On a helicopter's landing gear, each leg meets its skid at a slant. This part braces the wide side of that corner.

Requirements:
- Skid and leg are both 25 mm aluminium tubes, welded together. In their common plane the angle between them is 109° on this side.
- A hard landing puts up to 106 Nm on the corner, trying to open or close the angle. Assume that this part takes all of it.
- The round weld between leg and skid must stay within reach of the torch.
- On this side, nothing else stands within 200 mm of the corner.
- Used outdoors, and dragged through grass.
- Twenty a year.

A flat web welded to both tubes does this with one laser cut, in 6061-T6 like ordinary welded tube work. It runs 130 mm along the skid from the leg's axis and 140 mm up the leg.

The inner corner is cut away: the web starts 46 mm along the skid and 53 mm up the leg, so the torch can get round the tube joint. What remains is a strip about 46 mm wide, acting some 52 mm from the corner. 106 Nm then means about 2 kN along it, only 15 MPa. Buckling decides the thickness. At 3 mm the strip, about 147 mm long on average, holds about 3.3 kN as a pinned column; at 2 mm it would hold only 1 kN.

The model, in OpenSCAD:

```openscad
// Outer gusset.

$fn = 96;

GEAR_TUBE = 25;
SKID_Y = 430;
HOOP_LEAN = 20;
KNEE = [305, 490]; // y, z
GUSSET_HEIGHT = 140;
GUSSET_REACH = 130;
GUSSET_THICK = 3;
GUSSET_WINDOW = 0.38;

SKID_Z = GEAR_TUBE / 2;

reach = -GUSSET_REACH;

// The direction of the leg between the skid and the knee.
leg_run = [tan(HOOP_LEAN), (KNEE[1] - SKID_Z == 0) ? 0 : (KNEE[0] - SKID_Y) / (KNEE[1] - SKID_Z), 1];
way = leg_run / norm(leg_run);

leg = [way[0], norm([way[1], way[2]])];
r = GEAR_TUBE / 2;
side = sign(reach);
corner = [(r * leg[0] + side * r) / leg[1], r];
toe = [reach, r];
peak = corner + leg * GUSSET_HEIGHT;

module web() {
    linear_extrude(GUSSET_THICK)
        polygon([
            corner + (toe - corner) * GUSSET_WINDOW,
            toe,
            peak,
            corner + (peak - corner) * GUSSET_WINDOW
        ]);
}

web();
```
